- One of two upright plates that hold an instrument tube behind a cart's tower. The tube is vertical, and the tower's rear cover leans.
- Datum: the tube's axis and the underside of its foot; x toward the tower. The plate's inner face lies 24 mm beside the axis.
- Joins to a round foot, 65 mm in diameter, from z = 0 to 7, and a collar, 68 mm in diameter, from z = 229 to 302.
- Cover surface: x = 43.8 mm at z = 0, growing by 0.0963 mm per mm of height.
- Joins to the ends of two aluminium blocks on the cover, 8 mm thick and 30 mm high, centred near z = 45 and z = 274.
- Warm air leaves the cover between the plates, from z = 84 to 206, and must get away.
- Load: under 1 kg of tube and instrument.
- Aluminium neighbours, damp wiping. 20 a year.

The load is tiny; the plate's real work is to bridge a wedge-shaped gap and let air through. I cut it from 3.04 mm aluminium 5052-H32 on the laser, thick enough to weld to foot, collar and blocks.

One edge follows the tube's fittings: x = 21.9 mm at the foot and 24.1 mm at the collar, where their circles meet the plate's face. The other follows the leaning cover, from 44.7 mm at z = 10 to 72.6 mm at z = 299.

Solid areas lie at the two blocks: from the foot up to z = 113, and from z = 249 to 299. Between them only a strip about 6 mm wide runs beside the tube. The opening, up to 31 mm deep, lets warm air out sideways. A tail runs down along the cover from the upper area to z = 178. The opening's inner corners have a radius of 1.5 mm. The plate is painted after welding.

The part in build123d (millimetres):

```python
"""Far cradle plate, on the tube's +y side. x and z start at the brief's datum; y = 0 is the middle of the plate's thickness, 25.52 mm beside the tube's axis."""

import math
from build123d import *

RAIL_T = 3.04
LEAN = 5.5
TOWER_Z = 116
REAR_X = -101
VESSEL_AT = (-117.5, 404)
FOOT_D = 65
FOOT_T = 7
COLLAR_D = 68
CRADLE_Y, CRADLE_TOP, CRADLE_ARM_Z, CRADLE_HEEL_Z = 24, 299, 249, 10
CRADLE_WINDOW_X, CRADLE_TAIL_Z, CRADLE_SILL_Z = (30, 57.5), 178, {"near": 87, "far": 113}


def outline(points, radius=0, corners=None):
    """A polygon, with all its corners or the listed ones rounded."""
    with BuildSketch() as shape:
        Polygon(*points, align=None)
        if radius:
            fillet([shape.vertices().sort_by_distance(Vector(points[k]))[0] for k in corners or range(len(points))], radius)
    return shape.sketch


side = "far"

def cover(z):
    return REAR_X / math.cos(math.radians(LEAN)) + (z + VESSEL_AT[1] - TOWER_Z) * math.tan(math.radians(LEAN)) - VESSEL_AT[0], z
at_foot, at_collar = (math.sqrt(d**2 / 4 - CRADLE_Y**2) for d in (FOOT_D, COLLAR_D))
(strip, tail), sill = CRADLE_WINDOW_X, CRADLE_SILL_Z[side]
corners = [(at_foot, 0), (strip, 0), cover(CRADLE_HEEL_Z), cover(sill), (strip, sill), (strip, CRADLE_ARM_Z), (tail, CRADLE_ARM_Z), (tail, CRADLE_TAIL_Z),
           cover(CRADLE_TAIL_Z), cover(CRADLE_TOP), (at_collar, CRADLE_TOP), (at_collar, 2 * FOOT_T), (at_foot, FOOT_T)]
with BuildPart() as part:
    extrude(Plane.XZ * outline(corners, 1.5, (4, 5, 6)), amount=RAIL_T / 2, both=True)

result = part.part
```
